A motor's tail and a cable loop stick out of the side of a robot's elbow. Design the cover over them.

Take the cover's seat as z = 0, outward positive, with the elbow axis as x = y = 0. With the forearm level, +x points toward the wrist and +y down. The casting's opening spans x −92 to 127 and y −46 to 117, with a flat land about 6 mm wide round it and a foam gasket, cut from 1.5 mm sheet and squeezed to 1 mm. M5 threads are at (−26, 107), (−72, −33) and (38, −34); steel washers there set the gasket's thickness.

The motor is centred at (63, 41): Ø80 up to z = 6, then Ø64 up to z = 39. The encoder's socket stands 8 mm out of the Ø64, to (41, 74) at z = 15 to 24, and its plug and lead run on from there. Cables bend up to z = 46 near (−20, 30) and must not be pinched.

There is no working load, only knocks, wood dust and splashes. Plant fitters open it to change the motor. Make 3,000 a year.

Cables at 46 mm, not the motor at 39 mm, set the height. The dome stands 62 mm high with a 3 mm wall, which leaves about 13 mm over the cables at the crown.

It is injection-moulded in coloured PC-ABS. The rounded form is stiff without a web of ribs, takes knocks well and draws straight out of the mould. The rim follows the casting's land, so the foam is squeezed all round.

Three deep wells bring the screw heads down near the seat, so short M5 screws do. Each well has a 2.2 mm wall and a 3 mm floor, with a 7 mm hole for a steel limiter. Steel then runs from screw head to washer, and the plastic can't creep under the preload.

A stepped crescent groove runs along the lower side. It is backed by a 3 mm wall inside, so it doesn't cut through the dome.

CAD program (CadQuery, mm):

```python
"""Elbow cover, in the brief's axes.

CAP_OUTLINE, CAP_MIDDLE and CAP_SCREWS are listed with +y up; the code below turns them over.
"""

from math import cos, radians, sin, tan
import cadquery as cq

Z = cq.Vector(0, 0, 1)
WELL_FLOOR, LIMITER = 3, (7, 10, 1)  # a flanged steel sleeve in each screw well takes the preload: across, flange across and thick
CAP_OUTLINE = [(133, -14), (104, 14), (40, 44), (-20, 52), (-68, 52), (-93, 32), (-98, -30), (-93, -86), (-72, -114), (-26, -123), (44, -120), (96, -101), (127, -60)]
CAP_HIGH, CAP_ROUND, CAP_MIDDLE, CAP_WALL, CAP_SCREWS = 62, 50, (5, -35), 3, [(-26, -107), (-72, 33), (38, 34)]
CAP_GROOVE, CAP_GROOVE_WIDE, CAP_GROOVE_STEP = [(127, 32), (93, 90), (44, 113)], (5, 9, 6), (3, 3, 11)  # the crescent along the cover's lower edge


def smooth(points, stretches):
    """A closed spline, divided into that many edges."""
    run, p = len(points) // stretches, lambda k: points[k % len(points)]
    slope = lambda k: ((p(k + 1) - p(k - 1)) * 8 - p(k + 2) + p(k - 2)) * (1 / 12)
    return cq.Wire.assembleEdges([
        cq.Edge.makeSpline([p(k + i) for i in range(run + 1)], tangents=[slope(k), slope(k + run)], parameters=list(range(run + 1)), scale=False)
        for k in range(0, len(points), run)
    ])


def inset(outline, by, shrink, middle):
    """The spline through an anticlockwise outline, moved in by a wall and then drawn toward a middle."""
    curve, count = cq.Edge.makeSpline([cq.Vector(*p) for p in outline], periodic=True), 6 * (len(outline) // 3 + 2)
    points = [curve.positionAt(k / count) + Z.cross(curve.tangentAt(k / count)) * by for k in range(count)]
    return smooth([p + (cq.Vector(*middle) - p).normalized() * shrink for p in points], 6)


def loft(sections, ruled=False):
    """A solid through sections, each (height, wire)."""
    wires = [wire.moved(cq.Location(cq.Vector(0, 0, z))) for z, wire in sections]
    return cq.Workplane(obj=cq.Solid.makeLoft(wires, ruled))


CAP_WELLS = [(x, -y) for x, y in CAP_SCREWS]


def wells(top, grow=0):
    """Screw wells; grown by their wall, the bosses round them."""
    r, floor = 5.5 + grow, 0 if grow else WELL_FLOOR
    well = (
        cq.Workplane("XZ")
        .polyline([(0, floor), (r, floor), (r + (top - floor) * tan(radians(0.75)), top), (0, top)])
        .close()
        .revolve(360, (0, 0, 0), (0, 1, 0))
        .val()
    )
    return cq.Workplane("XY").pushPoints(CAP_WELLS).eachpoint(lambda place: well.moved(place))


def well_holes():
    return cq.Workplane("XY").pushPoints(CAP_WELLS).circle(LIMITER[0] / 2).extrude(WELL_FLOOR + 1)


def cap_dome(wall=0):
    """A body that is widest at its parting and rounds in toward its flat face."""
    outline = [(x, -y) for x, y in CAP_OUTLINE[::-1]]
    middle = (CAP_MIDDLE[0], -CAP_MIDDLE[1])
    parting = -0.3 * wall
    high = CAP_HIGH - parting - wall
    angles = [radians(a) for a in (2, 20, 38, 56, 74)]
    rise = [(sin(a) - sin(angles[0])) / (sin(angles[-1]) - sin(angles[0])) for a in angles]
    tuck = [(cos(a) - cos(angles[0])) / (cos(angles[-1]) - cos(angles[0])) for a in angles]
    return loft([(parting + high * h, inset(outline, wall, (CAP_ROUND - 0.7 * wall) * t, middle)) for h, t in zip(rise, tuck)])


def cap_groove(grow=0):
    """The crescent; grown by its wall, the rib that backs it."""
    line = cq.Edge.makeThreePointArc(*[cq.Vector(*p) for p in CAP_GROOVE])

    def offset_point(t, wide, side, by):
        along = line.tangentAt(t)
        return line.positionAt(t) + along * ((2 * t - 1) * by) + Z.cross(along) * (side * (wide / 2 + by))

    def outline(by):
        a, b = ([offset_point(t, wide, side, by) for t, wide in zip((0, 0.5, 1), CAP_GROOVE_WIDE)] for side in (1, -1))
        return cq.Wire.assembleEdges([
            cq.Edge.makeThreePointArc(*a),
            cq.Edge.makeLine(a[2], b[2]),
            cq.Edge.makeThreePointArc(*b[::-1]),
            cq.Edge.makeLine(b[0], a[0]),
        ])

    return loft([(0 if grow else CAP_WALL, outline(grow)), (CAP_HIGH, outline(grow + 1))], ruled=True)


def elbow_cover_body():
    return (
        cap_dome()
        .cut(wells(CAP_HIGH + 5))
        .cut(well_holes())
        .cut(cap_groove())
        .cut(cap_groove().translate(CAP_GROOVE_STEP))
    )


def elbow_cover_room():
    return cap_dome(CAP_WALL).cut(wells(CAP_HIGH + 5, 2.2)).cut(cap_groove(CAP_WALL))


result = elbow_cover_body().cut(elbow_cover_room())
```
